This housing encloses the works of a car's plug-in relay and ties its two ends together. Take z from the outer face of the plastic base, with x and y from the unit's axis. The base has a 32 x 35 mm flange with 2 mm corners, 1.5 mm thick, and a 30.5 x 33.5 mm spigot up to z = 5. Notches 11 mm wide in its 35 mm sides reach in to x = ±12.9, with floors at z = 0.7; outside x = ±15.25 they go right through the flange. A cap fits over the far end down to z = 50.5, 32.5 x 35.5 mm inside, and rests on the end face at z = 57.8. Its fuse well, 20.8 mm wide from y = -16.1 to -0.3, passes through that face, as do 2.4 mm studs at (±9, 5). A mounting bracket lies on the side y = -17.5. Plugs push or pull the base with 100 N. The housing must lead away 2 W at 85 °C ambient; 50,000 are needed a year.

The housing is a box 56.3 mm deep, open at one end, that has to conduct heat and leave as much room inside as it can. I draw it from 0.6 mm aluminium 3003, which is soft enough for so deep a draw in several stages. The corners are 2 mm to match the flange, and the closed end has a 1.8 mm edge radius.

The rim stands on the base's flange and takes the push. For the pull, two tabs 10.5 mm wide are left on the rim at trimming and folded into the notches at assembly. Each carries 50 N about 1.7 mm from the wall: 85 N mm on a section modulus of 0.63 mm³ is 135 MPa, just below the yield of about 145 that 3003 has when half-hard. Soft sheet yields at about 40, so the tabs rely on the hardening that the drawing gives, and the can must not be annealed between the stages or after them.

The end face is pierced after drawing, so that the holes keep their shape. The window is 21.4 x 16.4 mm, 0.3 mm clear of the well all round, and the stud holes are 2.8 mm. At y = -16.4 the window runs 0.7 mm into the edge radius and comes within 0.5 mm of the wall's inner face, too close for a die inside the can. Its punch therefore works from inside, against an outer die shaped to the radius.

The model, in CadQuery:

```python
"""Can."""

import cadquery as cq

CAN_W, CAN_H, CAN_R, CAN_T = 32, 35, 2, 0.6
CAN_END, CAN_EDGE_R = 57.8, 1.8  # floor under the cap
TAB_W, TAB_REACH, TAB_SUNK = 10.5, 2.8, 0.1
FLANGE_T = 1.5
STUDS = [(-9, 5), (9, 5)]
STUD_HOLE = 2.8
WELL_T = 1.3
WELL_Y = (-16.1, -0.3)
WINDOW_PLAY = 0.3
BODY_W = 17.8
POCKET_W = BODY_W + 0.4

WELL_X = POCKET_W / 2 + WELL_T

can = (
    cq.Workplane("XY", origin=(0, 0, FLANGE_T))
    .rect(CAN_W, CAN_H)
    .extrude(CAN_END - FLANGE_T)
    .edges("|Z")
    .fillet(CAN_R)
    .faces(">Z")
    .edges()
    .fillet(CAN_EDGE_R)
    .faces("<Z")
    .shell(-CAN_T)
)

# window for the fuse well, holes for the cap's studs
window = (
    cq.Workplane("XY", origin=(0, sum(WELL_Y) / 2, CAN_END))
    .rect(2 * (WELL_X + WINDOW_PLAY), WELL_Y[1] - WELL_Y[0] + 2 * WINDOW_PLAY)
    .extrude(-CAN_EDGE_R)
    .edges("|Z")
    .fillet(0.4)
)
stud_holes = (
    cq.Workplane("XY", origin=(0, 0, CAN_END))
    .pushPoints(STUDS)
    .circle(STUD_HOLE / 2)
    .extrude(-CAN_EDGE_R)
)
can = can.cut(window).cut(stud_holes)

# tabs that lock the base in
wall, tip = CAN_W / 2, CAN_W / 2 - TAB_REACH
bend_x, bend_z = wall - 2 * CAN_T, TAB_SUNK + 2 * CAN_T  # centre of the bend
tab = (
    cq.Workplane("XZ")
    .moveTo(wall, FLANGE_T)
    .lineTo(wall, bend_z)
    .tangentArcPoint((bend_x, TAB_SUNK), relative=False)
    .lineTo(tip, TAB_SUNK)
    .lineTo(tip, TAB_SUNK + CAN_T)
    .lineTo(bend_x, TAB_SUNK + CAN_T)
    .tangentArcPoint((wall - CAN_T, bend_z), relative=False)
    .lineTo(wall - CAN_T, FLANGE_T)
    .close()
    .extrude(TAB_W / 2, both=True)
)

result = can.union(tab).union(tab.mirror("YZ"))
```
